A wrapping robot is towed by a tiller that swings down to a fixed stop. This part is that stop, inside the steering box.

- Datum: the tiller's pivot axis. The tiller's tail meets the stop 59 mm behind and 7.5 mm above it, and its face presses upward, 13 degrees to the rear of vertical.
- The tail carries a flat steel pad, 30 mm long and 22 mm across, which must land flat.
- The box's two steel side walls, 4.8 mm thick, stand 110.5 mm apart; the pad meets the stop midway between them.
- Room: 20 mm fore and aft, 40 mm above the contact face.
- Load: a 400 N pull at the grip, 844 mm from the pivot, against a tail of 56 mm: 6 kN.
- Indoors, dry. 300 a year.

The stop has to carry 6 kN from the middle of the box to both side walls without a lasting bend. A plain bar does that, so I saw 12.7 x 31.75 mm S235 flat to 110.5 mm and weld its ends to the walls.

It stands on edge, with its narrow face to the pad. Taken as simply supported, the moment is 6,000 x 110.5 / 4 = 166 N m, and the section of 2,134 mm³ sees 78 MPa against a yield of 235. Laid flat, the same bar would see 194 MPa, too close for a stop that people lean on. On edge it takes 31.75 of the 40 mm above the contact face and 12.7 of the 20 mm fore and aft. It needs no holes or machining.

CAD program (build123d, mm):

```python
"""Stop bar. It stands on edge from side to side of the box, and the lowered tiller's tail meets it flat.

The origin is the middle of the face that the pad meets, 59 behind the tiller's pivot and 7.5 above it. Z points away from the pad; in the box it leans 13 degrees to the rear of vertical.
"""

import math
from build123d import *

def sin(degrees):
    return math.sin(math.radians(degrees))


def tan(degrees):
    return math.tan(math.radians(degrees))


def outline(corners):
    """A face inside corners (x, y) or (x, y, radius)."""
    points = [Vector(c[0], c[1]) for c in corners]
    edges, ends = [], []
    for k, (corner, point) in enumerate(zip(corners, points)):
        radius = corner[2] if len(corner) > 2 else 0
        back, on = (points[k - 1] - point).normalized(), (points[(k + 1) % len(points)] - point).normalized()
        half = back.get_angle(on) / 2
        ends.append((point + back * (radius / tan(half)), point + on * (radius / tan(half))))
        if radius:
            edges.append(Edge.make_three_point_arc(ends[-1][0], point + (back + on).normalized() * (radius / sin(half) - radius), ends[-1][1]))
    edges += [Edge.make_line(a[1], b[0]) for a, b in zip(ends, ends[1:] + ends[:1]) if (a[1] - b[0]).length > 1e-6]
    face = Face(Wire(edges))
    return face if face.normal_at().Z > 0 else -face


def rect(x0, y0, x1, y1, radius=0):
    return outline([(x0, y0, radius), (x1, y0, radius), (x1, y1, radius), (x0, y1, radius)])


def along(y):
    """The plane at y, with X to the right and Z up; it extrudes toward -y."""
    return Plane.XZ.offset(-y)


PLATE = 4.76
MASSIVE = 12.7
FORK_HALF = 60  # of the steering box
STOP_BAR = MASSIVE, 31.75

wide, high = STOP_BAR
with BuildPart() as bar:
    extrude(along(0) * rect(-wide / 2, 0, wide / 2, high), FORK_HALF - PLATE, both=True)

result = bar.part
```
